Between the floor cover and the body of a track segment, this seal keeps out water jets and mild cleaners, and it must survive the cover's removal for service; 3,000 are needed a year. It lies in a closed groove 2.6 mm wide and 1.5 mm deep, which a flat metal face shuts completely. With places given along each end plane, which stands 22.5° from the segment's middle, from the arc's centre and inward from that plane, the groove's middle follows a front arc of radius 208.7 mm, a rear line 98 mm from the centre and sides 3.3 mm inside the end planes; it passes round the rear screws at 105.8/4.6 mm with radius 7.8 mm, round the front screws at 193/4.6 mm with radius 4.8 mm, and round corner blocks bounded by 194.7 mm along and 42.3 mm inward with radius 13.3 mm, and its other corners have radius 6.2 mm.

Water and cleaners suit EPDM, and a ring without a joint has no weak place, so the gasket is compression moulded to the groove's outline. Cord cut to length would be cheaper to tool, but needs a glued joint and has to be coaxed round the tight bends at the screws.

The section is a plain rectangle, 1.6 mm wide and 2 mm high. When the metal faces meet, the groove's 1.5 mm depth squeezes it by 0.5 mm, or 25 %. The metal stops the squeeze, not the force of the screws.

Rubber hardly changes its volume, so it needs room to spread. The section fills 1.6 × 2 = 3.2 mm² of the groove's 3.9 mm², which is 82 %. It lies on the groove's middle, with 0.5 mm free on each side.

The part in CadQuery (millimetres):

```python
"""Bottom gasket."""

from math import acos, atan2, cos, degrees, hypot, radians, sin, sqrt
import cadquery as cq

SIDES = (1, -1)
HALF = 22.5  # eight segments close a circle
REAR_X = 94.7
WALL, CHAMBER_R, CHAMBER_FILLET = 6, 206, 3.5  # electronics chamber
BLOCK_U, BLOCK_W, BLOCK_FILLET = 192, 45, 16  # solid corner blocks beside the front arc
SCREW_W = 4.6
SCREW_REAR_U = 105.8
SCREW_LOW_U = 193
REAR_RELIEF_R, LOW_RELIEF_R = 10.5, 7.5  # the chamber's wall swells round the screws
GROOVE_OUT = 2.7
GASKET_W = 1.6
GASKET_T = 2


def polar(r, a):
    return r * cos(radians(a)), r * sin(radians(a))


def at_end(u, w, side=1):
    c, s = polar(1, HALF)
    return u * c + w * s, side * (u * s - w * c)


def towards(p, q, distance):
    """The point at a distance from p on the way to q."""
    t = distance / hypot(q[0] - p[0], q[1] - p[1])
    return p[0] + (q[0] - p[0]) * t, p[1] + (q[1] - p[1]) * t


def opening(amount):
    """The electronics chamber's outline at its lower opening, moved outward by amount."""
    fillet_r = CHAMBER_FILLET + amount
    rear_screw = at_end(SCREW_REAR_U, SCREW_W)
    low_screw = at_end(SCREW_LOW_U, SCREW_W)
    block = at_end(BLOCK_U + BLOCK_FILLET, BLOCK_W - BLOCK_FILLET)

    # centres of the corner fillets, from the rear wall round to the front arc
    rear_reach = REAR_RELIEF_R + CHAMBER_FILLET
    low_reach = LOW_RELIEF_R + CHAMBER_FILLET
    wall_w = WALL + CHAMBER_FILLET
    rear_x = REAR_X + WALL + CHAMBER_FILLET
    rear_y = rear_screw[1] - sqrt(rear_reach**2 - (rear_x - rear_screw[0]) ** 2)
    rear_u = SCREW_REAR_U + sqrt(rear_reach**2 - (wall_w - SCREW_W) ** 2)
    low_u = SCREW_LOW_U - sqrt(low_reach**2 - (wall_w - SCREW_W) ** 2)
    block_u = BLOCK_U - CHAMBER_FILLET
    block_w = SCREW_W + sqrt(low_reach**2 - (SCREW_LOW_U - block_u) ** 2)
    front_r = CHAMBER_R - CHAMBER_FILLET
    block_r = hypot(*block)
    front_a = degrees(
        atan2(block[1], block[0])
        - acos((block_r**2 + front_r**2 - (BLOCK_FILLET + CHAMBER_FILLET) ** 2) / (2 * block_r * front_r))
    )

    upper = [
        (REAR_X + WALL - amount, rear_y),
        towards((rear_x, rear_y), rear_screw, fillet_r),
        towards(at_end(rear_u, wall_w), rear_screw, fillet_r),
        at_end(rear_u, WALL - amount),
        at_end(low_u, WALL - amount),
        towards(at_end(low_u, wall_w), low_screw, fillet_r),
        towards(at_end(block_u, block_w), low_screw, fillet_r),
        at_end(BLOCK_U + amount, block_w),
        at_end(BLOCK_U + amount, BLOCK_W - BLOCK_FILLET),
        towards(polar(front_r, front_a), block, fillet_r),
        polar(CHAMBER_R + amount, front_a),
    ]
    points = upper + [(x, -y) for x, y in reversed(upper)]
    straight = (4, 8, 14, 18)  # points reached along the end walls and the blocks' flats

    outline = cq.Workplane("XY").moveTo(*points[-1]).lineTo(*points[0])
    for i, point in enumerate(points[1:], 1):
        if i in straight:
            outline = outline.lineTo(*point)
        else:
            outline = outline.tangentArcPoint(point, relative=False)
    return outline.close()


outer, inner = (opening(GROOVE_OUT + s * GASKET_W / 2).extrude(GASKET_T) for s in SIDES)

result = outer.cut(inner)
```
